We need a bright ring that frames the robot's face and holds its dark front dome. Measure forward from the centre of the head, a ball of 150 mm. The head's shell, a left and a right half, ends in a ring face from about 121 to 127 mm in diameter, and the ring is glued to it. This face lies 40 mm forward at the sides; from 48 mm off the split between the halves it slopes back, to 39.5 mm at the split, above and below. The dome is 121 mm in diameter. Its flat foot, 2.5 mm wide, rests 42 mm forward, and its edge rises to 44.3 mm. Through the opening look a display and a camera; together they need a clear circle of 106 mm. The dome must sit centred. Visitors touch the face, and now and then the robot falls on it. Quantity: 300 a year.

A bright metal look at low weight points to chrome on plastic. ABS takes plating well, so the ring is moulded in it and then plated.

One small section does four jobs. A flange 2 mm thick, from 114 to 127.2 mm, lies on the shell's end face and covers its edge, but for up to 0.2 mm at top and bottom. It touches at the two sides; the glue fills the gap between, which grows to 0.5 mm at top and bottom. The same flange is the ledge for the dome's foot, 42 mm forward of the head's centre, and its opening clears display and camera by 4 mm all round. A rim in front of it, 121.3 mm inside, centres the dome with 0.15 mm to spare on each side, and ends level with the dome's edge at 44.4 mm.

A flat flange alone doesn't centre the ring itself on the shell: it can slide while the glue sets, and takes the dome along. So the flange's back carries a collar 1.5 mm high and 1.5 mm thick, 120.8 mm outside, which enters the shell's opening of 121.2 mm with 0.2 mm to spare on each side. Up and down the ring can shift by 0.3 mm, because the opening widens where the end face slopes back.

The rim's bore widens outward to 121.5 mm, and the outside slopes in toward the front. So the ring leaves a two-part mould without slides, with the split at its back; the collar lies in the back half, and tapers toward its end.

A sharp back edge on the flange would stand about 0.25 mm proud of the shell at the sides, where fingers pass and plating builds up. So this edge and the rim's front edges are rounded to 0.3 mm, which leaves the flange 0.15 mm proud there. The collar's end is rounded alike, and so finds its way into the shell. The split runs along the rounded back edge, and its flash comes off before plating.

The model, in CadQuery:

```python
"""Face bezel. The origin is the centre of the head, and forward is -z."""

import cadquery as cq


def outline(points):
    """A polygon through (u, v) or (u, v, corner radius)."""
    sketch = cq.Sketch().polygon([p[:2] for p in [*points, points[0]]])
    for u, v, radius in (p for p in points if len(p) > 2):
        sketch.reset().vertices(cq.selectors.NearestToPointSelector((u, v, 0))).fillet(radius)
    return sketch.reset()


def revolved(points):
    """A round body from an outline of (radius, z) or (radius, z, corner radius)."""
    return cq.Workplane("XZ").placeSketch(outline(points)).revolve(360, (0, 0, 0), (0, 1, 0))


FACE_Z, GLASS_D = -40, 121
EDGE_R = 0.3  # of the edges that fingers meet, and of the collar's end
# Corners as (diameter, z) or (diameter, z, corner radius)
COLLAR = [(117.8, FACE_Z), (117.9, FACE_Z + 1.5, EDGE_R), (120.7, FACE_Z + 1.5, EDGE_R), (120.8, FACE_Z)]  # centres the ring in the shell's opening
BEZEL = [(114, FACE_Z), *COLLAR, (127.4, FACE_Z, EDGE_R), (125.6, FACE_Z - 2.8), (123.4, FACE_Z - 4.4, EDGE_R), (GLASS_D + 0.5, FACE_Z - 4.4, EDGE_R), (GLASS_D + 0.3, FACE_Z - 2), (114.2, FACE_Z - 2)]

result = revolved([(d / 2, *rest) for d, *rest in BEZEL])
```
